Needed: 600 a year of a support that passes a suspension spring's force into a swinging arm on an indoor robot.

The datum is the midpoint between two tapped M5 holes in the arm's flat outer face. The holes are level and 24 apart.
- The spring stands upright, 35 out from the face and midway between the holes.
- It sits on a round guide, 38 across, whose flat underside is 18 below the datum. The guide has an M5 thread from below.
- Spring force: 200 N at rest, 285 N at full travel.
- The arm's face reaches about 15 below the datum here.
- The seat moves with the arm, 7° each way, through a floor opening. Keep within 24 of the spring axis along the arm, and within 65 of the arm's face.
- Floor dust and damp.

A spring beside a flat plate wants a shelf with an upright back, so I saw a 38 mm length from 60 × 40 × 5 extruded angle. It needs drilling only, and 6063 stands floor damp without a coat.

The 60 leg lies under the spring. The guide's outer edge is at 35 + 19 = 54, so the whole guide is supported. A 5.5 hole at 35 takes its screw from below. The 40 leg stands against the arm, with two 5.5 holes 24 apart and 23 above the underside; with a 5 mm shelf, that puts the guide 18 below the holes.

The corner is the critical place. At full travel it bends with 285 × 32.5 N mm on a section of 38 × 5² / 6 = 158 mm³, giving 59 MPa, well under half of the alloy's yield. The 38 length leaves 5 mm to the room limit at each end.

The model, in build123d:

```python
"""Spring seat. The origin is the heel of the angle, on the arm's face and 23 below the datum; x points out from the arm and z up."""

from build123d import *

TUB_X = 180
WHEEL_D = 130
ARM_X = 184
ARM_T = 10
SPRING_X = 229
SEAT, SEAT_Z, SEAT_L, SEAT_BOLTS = (60, 40, 5), 42, 38, 24
THREADS = {3: (0.5, 3.4, 2), 4: (0.7, 4.5, 2.5), 5: (0.8, 5.5, 3), 6: (1, 6.6, 4), 8: (1.25, 9, 5), 10: (1.5, 11, 5)}
CLEAR = {d: sizes[1] for d, sizes in THREADS.items()}
AXLE_Z = WHEEL_D / 2
X = Vector(1, 0, 0)
Y = Vector(0, 1, 0)


def grid(place, dx, dy):
    return [place * Pos(x, y) for x in sorted({-dx / 2, dx / 2}) for y in sorted({-dy / 2, dy / 2})]


def on_side(side, y, z, x=TUB_X):
    return Plane((side * x, y, z), Y * side, X * side).location


def bars(places, d, depth=12):
    """Round cutters that reach this deep to both sides of each place."""
    with BuildPart() as cutters:
        with Locations(*places):
            Cylinder(d / 2, 2 * depth)
    return cutters.part


def angle_bar(legs, length):
    """Angle section along y, its heel on the origin and its legs along +x and +z."""
    with BuildPart() as bar:
        with BuildSketch(Plane.XZ):
            Rectangle(legs[0], legs[2], align=Align.MIN)
            Rectangle(legs[2], legs[1], align=Align.MIN)
        extrude(amount=length / 2, both=True)
    return bar.part


with BuildPart() as seat:
    add(angle_bar(SEAT, SEAT_L))
    add(bars([Pos(SPRING_X - ARM_X - ARM_T, 0), *grid(on_side(1, 0, AXLE_Z - SEAT_Z, 0), SEAT_BOLTS, 0)], CLEAR[5]), mode=Mode.SUBTRACT)

result = seat.part
```
